A motor's rotor core, 60 mm across and 50 mm long, needs a place at each end where unbalance can be corrected with putty. The piece sits on the steel shaft's knurled seat, 30.02 mm in diameter, right against the core; at the front a 33 mm collar backs it, at the rear nothing does. The core has eight 7 mm holes at radius 22.5 mm, each within 4° of 0°, 45° and so on round the shaft. The rotor turns at 4500 rpm inside a 70 mm bore and gets hot. With two in each motor, 40,000 are needed a year.

Only its fit holds the rear disc, so the material has to grow with the shaft. Aluminium would lose about 30 × 0.000011 × 100 = 0.03 mm of its grip in 100 K of warming; mild steel loses practically none. DC01 also stamps cleanly in a progressive die.

The bore is 29.94 mm, 0.08 mm under the seat. That is a strain of 0.08 / 30 = 0.27%, more than mild steel takes elastically, so the bore yields a little over the knurl and stays tight.

The disc is 2 mm thick and 58 mm across, just inside the core's edge. Eight 5 mm holes at radius 23 mm let the putty through into the core's 7 mm holes. They sit at 0°, 45° and so on, in line with the core's to within 4°, so the core's steel covers at most 0.7 mm of a hole's width. Holes of 3 mm with solid core behind them as a floor would hold only 14 mm³ each, and that is too little. With putty of 2 g/cm³ it is 0.028 g, or 0.65 g·mm at radius 23 mm, and the holes on one side of the disc would together give 0.65 × (1 + 2 × 0.71) = 1.6 g·mm. The rotor weighs about 1.9 kg with its shaft; at 4500 rpm, grade G 2.5 of ISO 21940-11 lets it keep 1900 × 2.5 / 471 = 10 g·mm, or 5 at each end. So such holes couldn't even correct a third of what may remain.

In the core, 10 mm of depth takes 385 mm³, about 0.77 g or 17 g·mm a hole. Whether that is enough has to be shown on the first rotors. Nothing on the disc keys it to the shaft, so the press tool has to set its holes by the shaft's keyway, which also places the core.

The part in CadQuery (millimetres):

```python
"""Balance disc. The balancing putty goes through its holes into the core's."""

import cadquery as cq

CORE_BORE = 30
TIGHT = 0.02
POLES = 8
DISC_D, DISC_T, DISC_HOLE_R, DISC_HOLE_D = 58, 2, 23, 5
DISC_TIGHT = 0.08  # nothing but its fit holds the rear disc
DISC_BORE = CORE_BORE + TIGHT - DISC_TIGHT

disc = (
    cq.Workplane("XY")
    .circle(DISC_D / 2)
    .circle(DISC_BORE / 2)
    .polarArray(DISC_HOLE_R, 0, 360, POLES)  # in line with the core's holes
    .circle(DISC_HOLE_D / 2)
    .extrude(DISC_T)
)

result = disc
```
